Enamelled copper must never touch the steel in the slots of our 400 V motor, and this part keeps them apart.

Seen from the end, a slot has a 3.5 mm mouth between two tooth tips. From the mouth, each side runs 5.4 mm under the tip, turns 90° down a 17.5 mm flank, then turns 90° onto a floor of two 11.9 mm flats that meet at 150° in the middle. Corner radii in the steel are 0.65 mm. The stack is 80 mm long. At each end stands an insulating saddle whose straight sides rise 3 mm before it curves, and the wire bends round it. Wire of 1.5 mm is wound straight onto your part by a needle, a wedge then closes the mouth, and everything is potted. Windings run at about 110 °C and trip at 130 °C. There are twelve slots a motor, so 60,000 a year.

Film takes the least room from the copper, so the liner is a 0.25 mm laminate of PET and aramid, cut flat on a steel-rule die and folded hot over a form. At 110 °C the film is within its range, and the 130 °C trip protects it.

Five folds give six flats that follow the whole slot: both tips, both flanks and the two halves of the floor. Covering the tips matters because the needle lays wire right beside them, and the closing wedge then has film to rest on at both sides of the mouth. The folds have a 0.4 mm inside radius, which puts the outside at 0.65 mm, the same as the steel's corners.

The liner is 86 mm long. It stands 3 mm past the stack at each end, as far as the saddle's sides are straight, so the sharp edge of the last sheet is covered where the wire leaves the slot.

The model, in CadQuery:

```python
"""Slot liner."""

from math import cos, radians, sin, tan
import cadquery as cq

STACK_L = 80
TEETH = 12
TOOTH_W = 15
SLOT_IN = 55
SLOT_OUT = 72.5
SLOT_MOUTH = 3.5
LINER_T, LINER_CUFF, LINER_BEND = 0.25, 3, 0.4
SLOT_HALF = 180 / TEETH
LINER_L = STACK_L + 2 * LINER_CUFF


def lean(depth, draft):
    return depth * tan(radians(draft))


def slot_wall(inset=0):
    """Tooth tips, flanks and floor of a slot that lies along X, from one side of its mouth to the other."""
    tip = lean(SLOT_IN, SLOT_HALF) - SLOT_MOUTH / 2 / cos(radians(SLOT_HALF))
    near, far, flank = SLOT_IN + inset, SLOT_OUT - inset, TOOTH_W / 2 + inset
    corners = [(near, tip), (near, flank), (far, flank), (far, lean(far, SLOT_HALF))]
    c, s = cos(radians(SLOT_HALF)), sin(radians(SLOT_HALF))
    side = [(x * c + y * s, y * c - x * s) for x, y in corners]
    return side + [(x, -y) for x, y in side[-2::-1]]


def bend(film, wall, radius):
    """Round the film's upright edges at the inner corners of a wall line."""
    edges = [
        film.edges(cq.selectors.NearestToPointSelector((x, y, LINER_L / 2))).val()
        for x, y in wall[1:-1]
    ]
    return film.newObject(edges).fillet(radius)


outside = slot_wall()
inside = slot_wall(LINER_T)

liner = cq.Workplane("XY").polyline(outside + inside[::-1]).close().extrude(LINER_L)
liner = bend(liner, inside, LINER_BEND)
liner = bend(liner, outside, LINER_BEND + LINER_T)

result = liner
```
